- Lets a hand reach a door handle that sits 72 mm behind the face of a fan cover.
- Datum: the cover's centreline and mid-height. The cover is 1.5 thick, and its side slopes back at 45°, from 314 to 386 from centre; its opening is cut to suit this part.
- Handle: on the door's face, spindle 337 from centre and 55 above mid-height. Its lever is 126 long and points down. It lifts 30° and swings a quarter turn toward the centreline.
- Fans: inlet rings of 197 radius, on the centreline, 350 above and below mid-height.
- Behind the part is the fans' suction chamber; in front is the room. Air mustn't leak through.
- In full view; hands touch it daily.
- One per cover, 500 a year.

The recess must be wide open at the handle and narrow near the fans. A rectangle as high as the open side, about 500, would run into the inlet rings. So it starts 72 from centre, 168 high, and flares at 34.5° toward the cover's side. It stays more than 60 mm clear of the rings.

Three flat facets form the walls, each sloping back at 45°. The middle one reaches the door about 144 from centre. The lever's tip swings no closer than 211, so some 65 mm remain for the fingers.

Flat facets fold from one blank with two bends of about 38°. The part is 1.5 mm DC01, laser cut, bent and welded behind the edge of the cover's opening. The weld closes the joint to the cover, but along the door a gap of about 0.7 mm stays between the sheets. It is about 660 long, nearly 5 cm² in all, and left open it would leak air and miss the brief. So a strip of soft self-adhesive foam, 6 wide and 3 thick, runs along the facets' edge on their back, where it moves with the cover and stays out of sight. As the facets slope at 45°, it stands 3 × sin 45° = 2.1 past their edge, and the door presses it back to 0.7. The part is powder coated with the cover, so both look like one surface; the foam is stuck on afterwards.

CAD program (FreeCAD, mm):

```python
"""Handle recess. Three facets at 45 degrees, folded from one blank and welded behind the cover's edge.

x counts from the cover's centreline, and z from the floor, 1030 below the cover's mid-height.
y grows away from the room; the door's face is at -20.
"""

from math import cos, degrees, radians, sin, tan
import FreeCAD as App
import Part
from FreeCAD import Vector

SHEET = 1.5
DOOR_FRONT = -20
MID = 1030
COVER_DEPTH = 72
COVER_X = 386
COVER_FRONT, CREASE_X = DOOR_FRONT - COVER_DEPTH, COVER_X - COVER_DEPTH
NOSE_X, NOSE_HALF, RECESS_ANGLE = 72, 84, 34.5


def cover_corners(inset):
    """Tip and crease of the cover's right side, so far inside its skin."""
    return (COVER_X - inset / tan(radians(22.5)), DOOR_FRONT - inset), (CREASE_X - inset * tan(radians(22.5)), COVER_FRONT + inset)


RECESS_END = 62  # the cover's opening follows the facets so far along the bevel, in x and in depth; they end 2 further on

gap, slope = 0.3, radians(RECESS_ANGLE)  # along the door about 0.7 stays, shut by a foam strip on the facets' back
inset = SHEET + gap
tip, crease = cover_corners(inset)
end_x = cover_corners(SHEET)[1][0] + RECESS_END + 2

# The hollow in front of the facets, as far as the cover has room for it
hollow = [
    (NOSE_X + inset, crease[1]),
    crease,
    (end_x, crease[1] + end_x - crease[0]),
    (end_x, tip[1]),
    (NOSE_X + COVER_DEPTH - inset, tip[1]),
]


def plate(points, normal):
    """Flat piece of sheet, with its front face on these points."""
    return Part.Face(Part.makePolygon(points + points[:1])).extrude(normal * SHEET)


def mirrored(point):
    """The same point on the other side of the cover's mid-height."""
    return Vector(point.x, point.y, 2 * MID - point.z)


# Corners of the upper facet; the first and the last lie on its sharp fold with the middle facet
corners = [
    Vector(x, y, MID + NOSE_HALF + ((x - NOSE_X) * sin(slope) - (y - COVER_FRONT)) / cos(slope))
    for x, y in hollow
]
fold_length = corners[-1] - corners[0]

middle_normal = Vector(-1, 1, 0).normalize()
upper_normal = Vector(-sin(slope), 1, cos(slope)).normalize()
axis = middle_normal.cross(upper_normal).normalize()
fold_angle = middle_normal.getAngle(upper_normal)

# The flat facets stop where the bend starts, measured along their front and back edges
setback = SHEET * tan(fold_angle / 2) / sin(axis.getAngle(Vector(0, 0, 1)))
middle_front = corners[0] - Vector(0, 0, setback)
middle_back = corners[-1] - Vector(0, 0, setback)
along_upper = Vector(cos(slope), 0, sin(slope)) * setback
corners[0] += along_upper
corners[-1] += along_upper

middle = plate([middle_front, middle_back, mirrored(middle_back), mirrored(middle_front)], middle_normal)
upper = plate(corners, upper_normal)

# The bend, with an inner radius of SHEET, first a little too long
center = middle_front - middle_normal * SHEET
start = center - axis
end = center + fold_length + axis
inner, outer = middle_normal * SHEET, middle_normal * (2 * SHEET)
section = Part.Face(Part.makePolygon([start + inner, start + outer, end + outer, end + inner, start + inner]))
bend = section.revolve(center, axis, degrees(fold_angle))

# Its ends are square to the sheet all the way round, from an inner edge that is level in y
steps = [i / 8 for i in range(-2, 11)]
across = axis.cross(middle_normal)


def end_curve(radius):
    """Line along the bend's end at this radius, running on past both facets."""
    points = []
    for step in steps:
        normal = middle_normal * cos(step * fold_angle) + across * sin(step * fold_angle)
        shift = (middle_front.y - center.y - SHEET * normal.y) / axis.y
        points.append(center + normal * radius + axis * shift)
    curve = Part.BSplineCurve()
    curve.interpolate(Points=points, Parameters=steps)
    return curve.toShape()


bend_end = Part.makeRuledSurface(end_curve(0.5 * SHEET), end_curve(2.5 * SHEET))
bend = bend.common(bend_end.extrude(fold_length))

# The facets and their folds
lower_sheets = [sheet.mirror(Vector(0, 0, MID), Vector(0, 0, 1)) for sheet in (bend, upper)]
result = middle.multiFuse([bend, upper] + lower_sheets).removeSplitter()
Part.show(result)
```
